A pump on top of a one-litre bottle draws its reagent through this part.
- At the top it goes over a spigot 5.1 mm across and 7 mm long, with a barb of 5.6 mm. It stops against a hexagon 9 mm across flats; depths count down from there.
- The bottle's floor is at 233.5 mm. No more than 10 mm of liquid may be left in the bottle.
- Resting on the floor must not shut off the flow.
- It is pushed on and pulled off by hand for cleaning, without tools or clips.
- Users shorten it for lower bottles.
- Flow is 1.3 mL/s, under slight suction.
- It stands for months in water, ethanol, salt solutions, dilute acids or bases, at 10 to 40 °C.
- We need 3,000 a year.

A plain length of extruded tube does this job, cut square at the top and slanted at the bottom. FEP resists every reagent listed, and a user can trim it.

The bore is 5 mm, slightly under the spigot, and the barb stretches it by 12%. That grip holds the tube without a clip. The wall is only 0.5 mm, because a thicker one would be harder to push over the barb. I estimate 50 N, which is still to be tested.

The tube is 228 mm long at its centre. The lower end is cut 30° off square, so across 6 mm it rises 6 × tan 30° = 3.5 mm. It therefore spans from 3.8 to 7.2 mm above the floor. The pump draws air once the level falls below the upper edge, so at most 7.2 mm is left. If the long side ever touches the floor, the rest of the mouth stays open.

The part in CadQuery (millimetres):

```python
"""Filling tube."""

import cadquery as cq

FILL_D, FILL_WALL, FILL_L, FILL_MITRE = 6, 0.5, 228, 30

tube = (
    cq.Workplane("XY")
    .circle(FILL_D / 2)
    .circle(FILL_D / 2 - FILL_WALL)
    .extrude(-FILL_L - FILL_D)
)

# everything below the mitred end
mitre = (
    cq.Workplane("XY", origin=(0, 0, -FILL_L))
    .transformed(rotate=(0, -FILL_MITRE, 0))
    .rect(4 * FILL_D, 4 * FILL_D)
    .extrude(-2 * FILL_D)
)

result = tube.cut(mitre)
```
